Four posts hold the robot's upper deck 115 mm above the lower one. All four are the same piece; 40 a year.

Along each post, measure u from its middle toward the deck's end. The lower deck has 4.5 mm holes at u = ±40, the upper deck at u = -40, 40 and 160; it ends at u = 197 and should be supported out there. Across, the post has 23 mm between an equipment box and a lidar puck. The puck's plug crosses the post's line at u = 97 to 113, up to 22 mm high. The puck scans up to 65 mm above the deck, so keep the view past the box open. Two of the posts also stand before something in the box's wall: one before a push switch, 19 mm across, at u = 13 and 76 mm high, which a finger must reach; the other before air slots at u = -65 to 15, 27 to 77 mm high. The upper deck with its load weighs 5 kg. Reckon with three times that in jolts, 37 N a post, all of it at the last screw.

With 23 mm of room across and the load far out along u, a flat plate on edge fits best. It is 8 mm aluminium 6061, laser-cut and anodised. Eight millimetres leaves 2 mm of wall beside an M4 thread in the edge, so the decks screw straight to the post without brackets.

The column is 98 wide and stands beside the box. A wider one would block plug and view, so the foot stops at u = 85 and only an arm goes on, above the puck, out to the deck's end at 197.

The arm is weakest where the root's fillet runs out, at about u = 73, where it is 12 deep. There 37 N x 87 mm = 3.2 N m on a modulus of 195 mm³ gives 16 MPa. It deepens to 16 at the last screw to give the thread length.

An oval window, 54 x 90, lightens the column and leaves 22 mm on either side. It also lets air through to the slots and a finger to the switch, whose middle is 14 mm from the window's nearest edge.

The part in CadQuery (millimetres):

```python
"""Post."""

import cadquery as cq

PITCH = {3: 0.5, 4: 0.7, 5: 0.8, 6: 1, 8: 1.25, 10: 1.5, 12: 1.75}
CORE = {3: 2.5, 4: 3.3, 5: 4.2, 6: 5, 8: 6.8, 10: 8.5}
POST_H = 115
POST_T = 8
POST_WINDOW = (54, 90)
POST_OUTLINE = [(-80, 0, 1), (85, 0, 1), (85, 12, 1), (49, 12, 24), (49, 104, 24), (160, 99, 40), (197, 103, 1), (197, POST_H, 1),
                (-78, POST_H, 1), (-78, 108, 1), (-49, 108, 22), (-49, 12, 22), (-80, 12, 1)]
POST_FOOT_SCREWS, POST_HEAD_SCREWS, POST_THREAD = (-40, 40), (-40, 40, 160), 13


def tap(body, plane, points, thread, depth):
    """A blind tapped hole under each point of the plane, drilled three pitches deeper."""
    return (
        body.copyWorkplane(plane)
        .pushPoints(points)
        .hole(thread, depth)
        .pushPoints(points)
        .hole(CORE[thread], depth + 3 * PITCH[thread])
    )


def make_post():
    """Its long arm carries the overhang of the upper deck."""
    post = (
        cq.Workplane("XY")
        .polyline([p[:2] for p in POST_OUTLINE])
        .close()
        .pushPoints([(0, POST_H / 2 + 3)])
        .slot2D(POST_WINDOW[1], POST_WINDOW[0], 90)
        .extrude(POST_T / 2, both=True)
    )
    for x, y, radius in POST_OUTLINE:
        post = post.edges(cq.selectors.NearestToPointSelector((x, y, 0))).fillet(radius)

    foot = cq.Workplane("XZ")
    head = cq.Workplane("ZX", origin=(0, POST_H, 0))
    post = tap(post, foot, [(u, 0) for u in POST_FOOT_SCREWS], 4, POST_THREAD)
    post = tap(post, head, [(0, u) for u in POST_HEAD_SCREWS[:-1]], 4, POST_THREAD)
    return post.copyWorkplane(head).pushPoints([(0, POST_HEAD_SCREWS[-1])]).hole(4)


result = make_post()
```
